About 2 kg of ballast, low and far forward, makes a flooded tow fish hang level. It sits in a steel tube with a nominal bore of 68.8 mm, which varies a little from pipe to pipe, and has 150 mm of free length there. Its datum is the rear face of the plastic nose, against which it stops. From there the nose has a 40 mm bore, 52 mm deep. A level M6 bolt crosses that bore at 39 mm, and three M3 screws come in at 25 mm, at 90, 210 and 330° from the top, clockwise as seen from behind, with their tips 11.5 mm from the axis. It lies in sea water, and 40 are made a year.

Lead would be smaller, but this piece must also take threads and clamp the nose, so I use 316 bar, the same metal as the tube. It is turned with a 39.9 mm stem, 50 mm long, that fills the nose's bore, and a 64 mm body that leaves 2.4 mm all round in a nominal pipe.

Behind a full disc 24 mm thick, the upper half is milled away for the remaining 72 mm, so the mass lies low. Disc, half-cylinder and stem come to about 254 cm³, or 2.0 kg.

The shoulder stops on the nose, and a 6.6 mm cross hole takes the bolt. The three M3 holes are drilled 11.5 mm deep and tapped for 9.5 mm. The screws engage 8.4 mm, so they hold tube, nose and weight together. The outer rims have 1 mm chamfers, which help it into nose and tube.

The model, in build123d:

```python
"""Keel weight. Its origin is the shoulder that stops on the nose's spigot. The nose screws go into its stem, and so clamp hull, nose and weight together."""

import math
from build123d import *

CLEAR = {2.5: 2.7, 3: 3.4, 4: 4.5, 6: 6.6}  # clearance holes
TAP_DRILL = {3: 2.5, 4: 3.3}
SPIGOT_L = 30
CAP_SCREW_X, CAP_SCREW_ROLLS = 5, (90, 210, 330)  # from the tube's ends; drawn up in turn to 0.3 N m, the three screws centre the spigot
NOSE_BORE = 40
KEEL_BOLT_X = 9
KEEL_D, KEEL_L, KEEL_DISC = 64, 96, 24  # half cylinder, 2 clear of the narrowest pipe; with it the flooded fish hangs level from the tow hole
KEEL_STEM_D, KEEL_STEM_L, KEEL_EDGE = NOSE_BORE - 0.1, 50, 1
KEEL_TAP_DEPTH, KEEL_DRILL_DEPTH = 9.5, 11.5  # for the nose screws


def radial(x, roll, r):
    """A place on the round of a piece that lies along x, with its z pointing outward."""
    return Rot(roll, 0, 0) * Pos(x, 0, r)


def half_section(*points):
    """The sketch (x, radius) of a piece that is revolved about x."""
    with BuildSketch(mode=Mode.PRIVATE) as section:
        Polygon(*points, align=None)
    return section.sketch


def drill_point(d):
    return d / 2 / math.tan(math.radians(59))


def blind_hole(d, depth, core=None, core_depth=None):
    """What a drill, and a tap after it, take out below z = 0."""
    core, core_depth = core or d, core_depth or depth
    with BuildPart(mode=Mode.PRIVATE) as hole:
        with BuildSketch(Plane.XZ):
            step = [(d / 2, -depth), (core / 2, -depth)] if core < d else []
            Polygon((0, 1), (d / 2, 1), *step, (core / 2, -core_depth), (0, -core_depth - drill_point(core)), align=None)
        revolve(axis=Axis.Z)
    return hole.part


KEEL_HOLES = [radial(SPIGOT_L - CAP_SCREW_X, roll, KEEL_STEM_D / 2) for roll in CAP_SCREW_ROLLS]

r, stem = KEEL_D / 2, KEEL_STEM_D / 2
with BuildPart() as keel:
    revolve(half_section((-KEEL_L, 0), (-KEEL_L, r), (0, r), (0, stem), (KEEL_STEM_L, stem), (KEEL_STEM_L, 0)), Axis.X)
    rims = keel.edges().filter_by(GeomType.CIRCLE)
    chamfer([*rims.group_by(SortBy.RADIUS)[-1], rims.sort_by(Axis.X)[-1]], KEEL_EDGE)
    with Locations((-KEEL_DISC, 0, 0)):
        Box(KEEL_L, KEEL_D + 2, KEEL_D, align=(Align.MAX, Align.CENTER, Align.MIN), mode=Mode.SUBTRACT)
    with Locations(radial(SPIGOT_L + KEEL_BOLT_X, 90, 0)):
        Cylinder(CLEAR[6] / 2, KEEL_D, mode=Mode.SUBTRACT)
    tapped = blind_hole(3, KEEL_TAP_DEPTH, TAP_DRILL[3], KEEL_DRILL_DEPTH)
    with Locations(KEEL_HOLES):
        add(tapped, mode=Mode.SUBTRACT)

result = keel.part
```
